The fork at the end of a robot's forearm carries the tilting hand and houses bevel gears. Datum: the tilt axis, on the forearm's centreline.

Behind, at 120, is the forearm's 110 mm end face, with M6 threads at ±20 across and ±42 up, a 5 mm dowel 47 up, and a bearing plate's 66 pilot standing 6 proud. The hand is 62 wide and 88 round, and tilts ±115°.

Left, it runs in a 50 × 65 × 7 bearing, 42 to 49 out, with a 50 × 62 × 7 seal inside it. Right, a reducer seats 39 out: case 80, pilot 66, eight M3 on a 73 circle.

From each side a 42 mm gear holder slides in, 84 behind, with two M3 screws on a 49 circle. Side covers take M4 screws at 48 behind, ±26 up, and 110 behind. Each belt idler takes an M3 screw 58 behind, 9.2 below the middle on the left and 9.2 above it on the right.

Load: 780 N across, 170 ahead. Wet surroundings; 1,500 yearly.

Two rooms are wanted in one stiff piece: an open fork for the hand and a closed chamber for the gears. That suits a sand casting with two cores. A356 keeps the weight low at the end of the arm.

The cheeks stand 64 mm apart, 1 mm clear of the hand on each side, and are 17 mm thick, enough for bearing and seal on the left and a 10 mm deep reducer recess on the right. The fork's back lies 54 mm behind the axis, 10 mm clear of the round hand, and a 6 mm wall separates it from the gear chamber.

The gear holders' 42 mm bores open into the chamber from both sides, so their gears can be changed without splitting the wrist from the forearm.

Four M6 screws pass through a 12 mm flange. A sideways load gives 780 × 0.29 = 226 N m, or at most 2.8 kN on each screw of the loaded pair.

Seats are milled from five sides and the outside is painted.

The part in build123d (millimetres):

```python
"""Wrist fork."""

from math import acos, atan2, cos, degrees, dist, radians, sin, tan
from typing import NamedTuple
from build123d import *

DRAFT, STOCK = 1.5, 3  # castings: degrees; metal left for machining
SHIM = 0.5  # under each ear of a gear holder, peeled to set the mesh of its bevel gear
ZERO_MARK = (2, 0.6)  # diameter, depth: one on each side of a joint, in line at 0
PITCH = {3: 0.5, 4: 0.7, 5: 0.8, 6: 1, 8: 1.25, 10: 1.5, 12: 1.75, 16: 2}
CLEARANCE = {3: 3.4, 4: 4.5, 5: 5.5, 6: 6.6, 8: 9, 10: 11, 12: 13.5, 16: 17.5}
DRILL_POINT = 140
BEARINGS = {"CRBH11020": (110, 160, 20), "CRBH8016": (80, 120, 16), "32911": (55, 80, 17), "32909": (45, 68, 15), "RNA4905": (30, 42, 17), "RNA4902": (20, 28, 13),
            "6916": (80, 110, 16), "6911": (55, 80, 13), "6810-2RS": (50, 65, 7), "6004-2RS": (20, 42, 12), "6902-2RS": (15, 28, 7), "6001": (12, 28, 8), "688-2Z": (8, 16, 5), "MR128-2RS": (8, 12, 3.5)}
SEALS = {120: (120, 140, 10), 90: (90, 110, 8), 80: (80, 100, 8), 65: (65, 85, 8), 55: (55, 72, 8), 50: (50, 62, 7), 15: (15, 24, 5)}
WRIST_JOINT = -120
WRIST_R = 55
WRIST_SCREWS, WRIST_FLANGE = [(y, z) for y in (-20, 20) for z in (-42, 42)], 12
CHEEK_R = 47
CHEEK = 49
FORK = 32
FORK_BACK = -54
CROSS, BEVEL_ROOM = -84, 66  # x of the cross shafts
IDLER_SCREW = (-58, 9.2)
CARTRIDGE = 42
CARTRIDGE_EARS, CARTRIDGE_EAR, CARTRIDGE_FLANGE = 49, 4, (42, 45)
CHEEK_SCREWS = [(-48, -26), (-48, 26), (-110, 0)]
TRUNNION_SETTING = 0.3
BEND_UNIT = (80, 73, 66, 50, 22)  # strain wave unit of the tilt axis: case, its bolt circle and pilot, output, its bolt circle


def polar(r, angle, about=(0, 0)):
    return about[0] + r * cos(radians(angle)), about[1] + r * sin(radians(angle))


def ring(circle, count, start=0, about=(0, 0)):
    return [polar(circle / 2, start + 360 * k / count, about) for k in range(count)]


def oblong(u, v, r):
    """The corners of a rectangle from u[0] to u[1] and v[0] to v[1]."""
    return [(u[1] - r, v[0] + r, r), (u[1] - r, v[1] - r, r), (u[0] + r, v[1] - r, r), (u[0] + r, v[0] + r, r)]


def grown(corners, by):
    return [(u, v, r + by) for u, v, r in corners]


def sign(value):
    return 1 if value > 0 else -1


def level(axis, height):
    """The plane at a height along "X" (it counts y, z), "Y" (x, z), "Z" (x, y), or over a slanted plane."""
    if isinstance(axis, Plane):
        return axis.offset(height)
    return {"X": Plane.YZ, "Y": Plane.XZ, "Z": Plane.XY}[axis].offset(-height if axis == "Y" else height)


def spot(axis, at, height):
    return level(axis, height).from_local_coords((*at, 0))


def along(axis):
    return spot(axis, (0, 0), 1) - spot(axis, (0, 0), 0)


def facing(axis, at, height, way=1):
    """A place on that plane, with z along the axis or against it."""
    return Plane(spot(axis, at, height), level(axis, 0).x_dir, along(axis) * way).location


def arcs(corners):
    """A band drawn anticlockwise round circles (u, v, r), hollow where r is negative: each circle with the start and sweep of its arc."""
    if len(corners) == 1:
        return [(*corners[0], 0, 360)]
    normals = [degrees(atan2(b[1] - a[1], b[0] - a[0]) - acos((a[2] - b[2]) / dist(a[:2], b[:2]))) for a, b in zip(corners, corners[1:] + corners[:1])]
    return [(u, v, r, normals[k - 1], sign(r) * ((sign(r) * (normals[k] - normals[k - 1])) % 360)) for k, (u, v, r) in enumerate(corners)]


def outline(corners):
    bends = [[polar(r, start + sweep * part, (u, v)) for part in (0, 0.5, 1)] for u, v, r, start, sweep in arcs(corners)]
    with BuildSketch() as sketch:
        if len(corners) == 1:
            with Locations(corners[0][:2]):
                Circle(corners[0][2])
        else:
            with BuildLine():
                for k, bend in enumerate(bends):
                    Line(bends[k - 1][2], bend[0])
                    ThreePointArc(*bend)
            make_face()
    return sketch.sketch


def prism(axis, corners, start, end):
    with BuildPart() as body:
        extrude(level(axis, start) * outline(corners), end - start, dir=along(axis))
    return body.part


def pad(axis, corners, start, end, edge=0, back=None, back_edge=0, draft=DRAFT):
    """A cast pad, full size at start and drafted toward its end, whose edge is rounded; with back, toward that side too."""
    heights = [start, end] if back is None else [back, start, end]
    with BuildPart() as body:
        loft([level(axis, h) * outline(grown(corners, -abs(h - start) * tan(radians(draft)))) for h in heights], ruled=True)
        for index, radius in ((-1, edge), (0, back_edge)):
            if radius:
                fillet(body.faces().sort_by(Axis((0, 0, 0), along(axis) * (end - start)))[index].edges(), radius)
    return body.part


def chamfered(profile):
    """The (r, z) corners of a turned profile given as (d, z) or (d, z, chamfer)."""
    points, out = [Vector(p[0] / 2, p[1]) for p in profile], []
    for k, (given, point) in enumerate(zip(profile, points)):
        neighbours = points[k - 1], points[(k + 1) % len(points)]
        out += [point + (n - point).normalized() * given[2] for n in neighbours] if len(given) > 2 else [point]
    return [(p.X, p.Y) for p in out]


def half_section(profile, radius=0):
    with BuildSketch(Plane.XZ) as sketch:
        with BuildLine():
            Polyline(*chamfered(profile), close=True)
        make_face()
        if radius:
            fillet(sketch.vertices().filter_by(lambda v: v.X > 0 and abs(v.Y - profile[0][1]) > 1e-6), radius)
    return sketch.sketch


def turned(profile, radius=0):
    with BuildPart() as body:
        revolve(half_section(profile, radius), Axis.Z)
    return body.part


class Holes(NamedTuple):
    """Holes from the height top to the height floor: "drill", "tap", "ream", "spot" (milled, flat floor), "seat" (finished, with a lead-in)
    or "flare" (the 30 degree lead-in at a seat's far end)."""
    axis: object
    at: list
    d: float
    top: float
    floor: float
    kind: str = "drill"
    fine: float = 0  # the pitch of a fine thread

    def pitch(self):
        return self.fine or PITCH[self.d]

    def places(self):
        return [facing(self.axis, at, self.top, sign(self.top - self.floor)) for at in self.at]

    def drilled(self):
        """The drill's diameter and the depth of its full diameter."""
        depth = abs(self.top - self.floor)
        if self.kind == "tap":
            return round(self.d - self.pitch() + 0.01, 1), depth + 2.5 * self.pitch()
        return (self.d - 0.2, depth + 1) if self.kind == "ream" else (self.d, depth)

    def cutters(self):
        depth, (drill, deep) = abs(self.top - self.floor), self.drilled()
        if self.kind == "flare":
            return [place * turned([(0, 0), (self.d, 0), (self.d + 2 * depth * tan(radians(30)), -depth), (0, -depth)]) for place in self.places()]
        mouth = [(self.d + 1.2, 0), (self.d, -0.6)] if self.kind == "seat" else [(self.d, 0)]
        pilot = [(drill, -depth), (drill, -deep)] if drill < self.d else []
        point = 0 if self.kind in ("seat", "spot") else drill / 2 / tan(radians(DRILL_POINT / 2))
        shape = turned([(0, 0), *mouth, (self.d, -depth), *pilot, (0, -deep - point)])
        return [place * shape for place in self.places()]


class Pocket(NamedTuple):
    """All within an outline is milled away from the height top to the height floor, but for an island."""
    axis: object
    corners: list
    top: float
    floor: float
    island: list = None

    def cutters(self):
        whole = prism(self.axis, self.corners, self.top, self.floor)
        return [whole - prism(self.axis, self.island, self.top, self.floor) if self.island else whole]


def machine(cuts):
    """Takes the named features out of the part that is being built."""
    for cut in cuts.values():
        add(cut.cutters(), mode=Mode.SUBTRACT)


def zero_mark(axis, at, height):
    """It is drilled toward the middle of its link."""
    return Holes(axis, [at], ZERO_MARK[0], height, height - sign(height) * ZERO_MARK[1])


UNIT_SEAT = CHEEK - 10
TRUNNION_BEARING, EAR_SEAT = CHEEK - BEARINGS["6810-2RS"][2], CARTRIDGE_FLANGE[0] - SHIM
TRUNNION_SEAL = TRUNNION_BEARING - 1


def lozenge(x=0):
    """The outline of a bearing holder's flange."""
    middle = x, 0, CARTRIDGE / 2 + 0.3
    return [middle, (x, CARTRIDGE_EARS / 2, CARTRIDGE_EAR), middle, (x, -CARTRIDGE_EARS / 2, CARTRIDGE_EAR)]


WRIST_CUTS = {
    "joint face": Pocket("X", [(0, 0, 100)], WRIST_JOINT - 4, WRIST_JOINT),
    "pilot": Holes("X", [(0, 0)], BEVEL_ROOM, WRIST_JOINT, WRIST_JOINT + 8, "seat"),
    "bevel room": Holes("X", [(0, 0)], BEVEL_ROOM - 1, WRIST_JOINT + 8, FORK_BACK - 6, "spot"),
    "screws": Holes("X", WRIST_SCREWS, CLEARANCE[6], WRIST_JOINT, WRIST_JOINT + WRIST_FLANGE + 1),
    "dowel": Holes("X", [(0, 47)], 5, WRIST_JOINT, WRIST_JOINT + 9, "ream"),
    **{f"{side} half of the fork": Pocket("Z", oblong((FORK_BACK, 70), (-FORK, FORK), 10.2), 56 * way, -way) for side, way in (("upper", 1), ("lower", -1))},
    **{f"{side} screw recess {k}": Pocket("Z", oblong((WRIST_JOINT + WRIST_FLANGE, FORK_BACK + 12), (y - 10, y + 10), 4.2), 56 * sign(z), z - 5.5 * sign(z))
       for k, (y, z) in enumerate(WRIST_SCREWS, 1) for side in ["upper" if z > 0 else "lower"]},
    **{f"{side} {name}": cut for side, way in (("left", 1), ("right", -1)) for name, cut in {
        "cheek": Pocket("Y", oblong((-170, 90), (-100, 100), 40), way * (CHEEK + STOCK), way * CHEEK),
        "holder recess": Pocket("Y", grown(lozenge(CROSS), 0.8), way * CHEEK, way * EAR_SEAT),
        "holder seat": Holes("Y", [(CROSS, 0)], CARTRIDGE, way * EAR_SEAT, way * 23, "seat"),
        "holder screws": Holes("Y", ring(CARTRIDGE_EARS, 2, 90, (CROSS, 0)), 3, way * EAR_SEAT, way * (EAR_SEAT - 8), "tap"),
        "idler screw": Holes("Y", [(IDLER_SCREW[0], -way * IDLER_SCREW[1])], 3, way * CHEEK, way * (CHEEK - 11), "tap"),
        "cover screws": Holes("Y", CHEEK_SCREWS, 4, way * CHEEK, way * (CHEEK - 9), "tap")}.items()},
    "trunnion bearing seat": Holes("Y", [(0, 0)], BEARINGS["6810-2RS"][1], CHEEK, TRUNNION_BEARING - TRUNNION_SETTING, "seat"),
    "trunnion seal seat": Holes("Y", [(0, 0)], SEALS[50][1], TRUNNION_BEARING - TRUNNION_SETTING, TRUNNION_SEAL - SEALS[50][2], "seat"),
    "trunnion hole": Holes("Y", [(0, 0)], SEALS[50][0] + 3, TRUNNION_SEAL - SEALS[50][2], FORK - 4, "spot"),
    "unit recess": Holes("Y", [(0, 0)], BEND_UNIT[0] + 1, -CHEEK, -UNIT_SEAT, "spot"),
    "unit pilot": Holes("Y", [(0, 0)], BEND_UNIT[2], -UNIT_SEAT, 4 - FORK, "seat"),
    "unit screws": Holes("Y", ring(BEND_UNIT[1], 8, 22.5), 3, -UNIT_SEAT, 1 - FORK, "tap"),
    "zero mark": zero_mark("Z", (0, -FORK - 4), CHEEK_R + 0.2),
}


def wrist_skin():
    back = WRIST_JOINT - 4
    with BuildPart() as wrist:
        add(facing("X", (0, 0), 0) * turned([(0, back - 1), (2 * WRIST_R, back - 1), (2 * WRIST_R, WRIST_JOINT + WRIST_FLANGE), (138, -15), (138, 60), (0, 60)]))
        add(pad("Y", [(0, 0, CHEEK_R + 1), (back + 3, WRIST_R - 1, 3), (back + 3, 1 - WRIST_R, 3)], 0, CHEEK + STOCK, back=-CHEEK - STOCK), mode=Mode.INTERSECT)
    return wrist.part


def wrist_rooms():
    """The cores of the fork and of the bevel room."""
    return [pad("Y", oblong((FORK_BACK + STOCK, 75), (-75, 75), 10), 0, FORK - STOCK, 8, back=STOCK - FORK, back_edge=8),
            facing("X", (0, 0), 0) * turned([(0, WRIST_JOINT - 42), (BEVEL_ROOM - 6, WRIST_JOINT - 40), (BEVEL_ROOM - 6, FORK_BACK - 9), (0, FORK_BACK - 9)])]


def point(place, *local):
    return [round(v, 4) for v in (place * Pos(*local)).position]


with BuildPart() as wrist:
    add(wrist_skin())
    add(wrist_rooms(), mode=Mode.SUBTRACT)
    machine(WRIST_CUTS)

result = wrist.part
```
